A pressure tube keeps an underwater vehicle's battery dry at 30 bar. Its flanged ends push in, and the rear one comes out at each battery change.

1. Two clamps grip the tube on an outside diameter of 89 mm, centred 17 and 240 mm from its front end.
2. Each flange has a spigot 76.9 mm across and 24 mm long. Its two O-rings, 3 mm cord in grooves of 72 mm diameter, sit 11 and 18 mm inside the tube's end.
3. Two M3 set screws per end, opposite each other and 4 mm from the end, lock into the flange.
4. Between the spigots go a pack of 75 x 146 mm, two foam pads of 4.5 mm each when squeezed, and at least 50 mm for folded leads.
5. O-rings must survive frequent opening.
6. 40 a year.

Aluminium 6061 tube of 89 x 76 mm passes the 75 mm pack as it comes, so it is sawn to length and only its ends are bored. Anodising protects it from the sea.

Spigots, pads, pack and leads add up to 253 mm. The tube is 260 mm long, which gives the leads 57.

Each end has a seat of 77 mm that reaches 26 mm in. In it the 3 mm cord has 2.5 mm of room, a squeeze of a sixth.

The set screws' holes would cut the rings as they pass. The first 6.5 mm are therefore opened to 78.6 mm, wider than the rings' free 78 mm, and a 2 mm taper then leads them into the seat. The holes, 4 mm in, lie outboard of both seals and cannot leak.

The sea fills the mouth as far as the first ring, so the thinnest wall under load is the seat's, at 6 mm. At 30 bar it sees 3 x 44.5 / 6 = 22 MPa, less than a tenth of the yield.

The model, in OpenSCAD:

```openscad
// Battery tube. Its axis is z, with the origin at mid-length; the front (bow) end is at z = -130.

$fn = 240;
eps = 0.1;

sides = [-1, 1];
od = 89;
bore = 76;
seat = 77;
length = 260;
locks = [0, 180];
seat_l = 26;
lock_in = 4;
mouth_l = 6.5;

half = length / 2;

// From the tube's end face at z = 0 inward: a mouth that lets the rings pass the lock screws' holes, lead-in, seal seat, run-out.
seat_profile = [
    [seat / 2 + 0.8, 0],
    [seat / 2 + 0.8, -mouth_l],
    [seat / 2, -mouth_l - 2],
    [seat / 2, -seat_l],
    [bore / 2, -seat_l - 1]
];

module tube() {
    end = [[od / 2, half], for (p = seat_profile) [p[0], half + p[1]]];
    rotate_extrude()
        polygon([
            each end,
            for (i = [len(end) - 1 : -1 : 0]) [end[i][0], -end[i][1]]
        ]);
}

// Bow end first.
module lock_holes() {
    depth = od - bore;
    for (e = sides, a = locks)
        rotate([0, 0, a])
            translate([od / 2 - depth, 0, e * (half - lock_in)])
                rotate([0, 90, 0])
                    cylinder(d = 3, h = depth + eps);
}

difference() {
    tube();
    lock_holes();
}
```
